A laser scanner on an outdoor robot needs a roof against rain and sun that leaves its view free. The scanner is 136 mm long and 150 mm wide, with rounded front corners, and has four M4 threads in its top, in a rectangle 80 x 80 mm whose centre lies 56 mm ahead of its rear face. It looks out over 190°, to the front and both sides, through a band from 22 to 67 mm below its top. Behind it the tower's collar rises from a ledge 67 mm below the scanner's top, 27 mm from the scanner's rear face and with a radius of 8 mm at its foot, and the gap there should be closed. A camera head sweeps past 7 mm above the scanner's top. The hood carries only wind and its own weight. One is needed per robot, 100 a year.

This is a shallow, light shell with no load, and at 100 a year an injection mould would not pay. I form it from 5 mm ABS sheet and paint it white against the sun. The tool is 100 mm deep, so in a cavity the sheet would thin to 1.7 mm on average; blown up first and then drawn over a male tool, in a frame 60 mm clear of it all round, it keeps about 3 mm.

The roof rests on the scanner's top and is held by four screws through 4.5 mm holes. At 3 mm thick, with low button heads, it stays below the passing head.

Hood and view share one forming: a box 172 mm long and 192 mm wide at its foot, from which the router then cuts the whole front and both sides below the view's upper edge. That leaves a brim 25 mm deep all round, and a back wall that reaches down in front of the collar, with its foot less than 2 mm from it.

The walls lean in by 3.5 mm over 70 mm, almost 3°, so that the part leaves its tool. The front corners have a radius of 24 mm, and the roof's edge 6 mm, so that the hot sheet neither folds at the corners nor tears over the edge.

The model, in build123d:

```python
"""Scanner hood.

x points forward, y to the left, z up; the origin is the robot's, on the floor under its drive axle.
The scanner's rear face lies at x = -46, and its top at z = 785.
"""

from functools import cache
from build123d import *

WALL = 3
EDGE_R = 8
SLOT_Z = (718, 763)
HOOD_Z = 788
COLLAR_X = -73
HOOD_X, HOOD_Y, HOOD_R, SLOT_X = (COLLAR_X + 1, 100), 96, 24, -60
HOOD_SCREWS = [(x, y) for x in (-30, 50) for y in (-40, 40)]
CLEAR = {3: 3.4, 4: 4.5, 5: 5.5, 6: 6.6, 8: 9, 10: 10.5}
DOWN = (Align.CENTER, Align.CENTER, Align.MAX)
CUT = Mode.SUBTRACT


def spots(plane, points):
    """Places on a plane, with z along its normal."""
    return [plane.location * Pos(*point) for point in points]


def drill(places, d, depth, lead=0):
    """Holes down each place's z, with a lead-in chamfer if asked."""
    with Locations(*places):
        Cylinder(d / 2, depth, align=DOWN, mode=CUT)
        if lead:
            Cone(d / 2, d / 2 + lead, lead, align=DOWN, mode=CUT)


def level(z, way=1):
    return Plane((0, 0, z), z_dir=(0, 0, way))


def end_facet(a, b):
    """A facet across the robot through two (x, z) points; it faces to the left of a to b."""
    return Plane((a[0], 0, a[1]), x_dir=(0, 1, 0), z_dir=(a[1] - b[1], 0, b[0] - a[0]))


def side_facet(a, b, side=1):
    """A facet along the robot through two (y, z) points, the lower one first; it faces outward."""
    return Plane((0, side * a[0], a[1]), x_dir=(1, 0, 0), z_dir=(0, side * (b[1] - a[1]), a[0] - b[0]))


def flanks(a, b):
    return [side_facet(a, b, side) for side in (1, -1)]


def block(*facets):
    """What lies behind all these facets."""
    with BuildPart() as solid:
        Box(3000, 3000, 3000)
        for plane in facets:
            split(bisect_by=plane, keep=Keep.BOTTOM)
    return solid.part


def inset(form, by):
    """The inside of a formed skin."""
    with BuildPart() as room:
        add(form)
        offset(amount=-by)
    return room.part


FORM_MARGIN = 30  # the forming tool runs on so far below the view's lower edge


@cache
def hood_form():
    foot = SLOT_Z[0] - FORM_MARGIN
    with BuildPart() as form:
        add(block(level(foot, -1), level(HOOD_Z), *flanks((HOOD_Y, SLOT_Z[0]), (HOOD_Y - 3.5, HOOD_Z)),
                  end_facet((HOOD_X[0], SLOT_Z[0]), (HOOD_X[0] + 3.5, HOOD_Z)), end_facet((HOOD_X[1] - 3.5, HOOD_Z), (HOOD_X[1], SLOT_Z[0]))))
        fillet([e for e in form.edges() if e.bounding_box().size.Z > 1 and e.center().X > 0], HOOD_R)
        fillet([e for e in form.edges() if e.bounding_box().size.Z > 1 and e.center().X < 0], EDGE_R)
        fillet(form.edges().group_by(Axis.Z)[-1], 6)
    return form.part


with BuildPart() as hood:
    add(hood_form())
    add(inset(hood_form(), WALL), mode=CUT)
    split(bisect_by=level(SLOT_Z[0] + 5), keep=Keep.TOP)  # its back ends 1 mm clear of the collar's rounded foot
    with Locations((SLOT_X, 0, SLOT_Z[1])):
        Box(200, 220, 60, align=(Align.MIN, Align.CENTER, Align.MAX), mode=CUT)
    drill(spots(Plane.XY.offset(HOOD_Z), HOOD_SCREWS), CLEAR[4], WALL)

result = hood.part
```
